We need a cover for the service window at the back of a servo drive's aluminium housing. The window is 44 × 34 mm, and there is 325 V behind it, up to 380 V when the motor brakes; capacitors hold this charge for a time after the mains is off. Take the window's centre as datum. The flat seat round it is 64 × 48 mm with 4 mm corners. It has four M3 threads at ±28 mm across and ±19.5 mm up and down, tapped 5.3 mm deep. An O-ring of 1.5 mm cord lies in a groove in the seat, on a 50 × 40 mm line; it is squeezed 0.35 mm and pushes back with about 2 N per mm. The cover must keep that squeeze between the screws, keep out coolant mist, and be earthed through its screws. It comes off for service. Temperature −15 to 80 °C; 3,000 a year.

The groove is in the housing, so the cover can be a flat plate, and stiffness sets its thickness. I take half the plate, 24 mm wide, as a beam over the 56 mm between screws. Under 2 N/mm, 3 mm of steel bows about 0.02 mm. At 1.5 mm it would bow 0.18 mm, half of the O-ring's squeeze.

The outline follows the seat, 64 × 48 mm with 4 mm corners, so no edge stands out to catch. Four 3.4 mm holes clear the M3 screws.

It is laser-cut from DC01 sheet. A flat outline with four holes needs no tool, and 3,000 a year would not repay a stamping die. Deburring keeps the edges from cutting the O-ring or a hand. Paint protects the mild steel from coolant; serrated washers under the screw heads bite through it to make the earth contact.

A bare plate wouldn't warn whoever opens it of the charged capacitors behind, at up to 380 V. So a 45 × 30 mm label goes on the outer face after painting, between the screws and 4 mm clear of their heads. It shows the high-voltage triangle and the words "Disconnect the mains and wait 5 minutes before opening". It is printed polyester under a clear film, with an acrylic adhesive that stands coolant and 80 °C.

The 5 minutes hold only with a bleed resistor. I ask the link board's designer for 220 kΩ, rated 2 W and 500 V, fixed across the two 270 µF capacitors. They then fall from 380 V to 60 V in 220 kΩ × 540 µF × ln(380/60) = 219 s, or 263 s if they are 20% over their rated value. The resistor takes 0.66 W at 380 V.

The model, in FreeCAD:

```python
"""Rear cover. x runs across and y up, from a point 72 mm below the window's centre; the face on the seat is z = 0."""

import FreeCAD as App
import Part
from FreeCAD import Vector

CLEAR = {2.5: 2.9, 3: 3.4, 4: 4.5}
COVER_Z = 72
COVER_SIZE = (64, 48)
COVER_THICKNESS = 3
COVER_SCREWS = [(side * 28, COVER_Z + k * 19.5) for side in (1, -1) for k in (1, -1)]

cover = Part.makeBox(COVER_SIZE[0], COVER_SIZE[1], COVER_THICKNESS,
                     Vector(-COVER_SIZE[0] / 2, COVER_Z - COVER_SIZE[1] / 2, 0))
corners = [e for e in cover.Edges if e.BoundBox.ZLength > COVER_THICKNESS / 2]
cover = cover.makeFillet(4, corners)

screws = [Part.makeCylinder(CLEAR[3] / 2, COVER_THICKNESS + 2, Vector(x, y, -1)) for x, y in COVER_SCREWS]
cover = cover.cut(screws)  # once painted, the outer face takes the 45 x 30 warning label, in the middle

result = cover
Part.show(result)
```
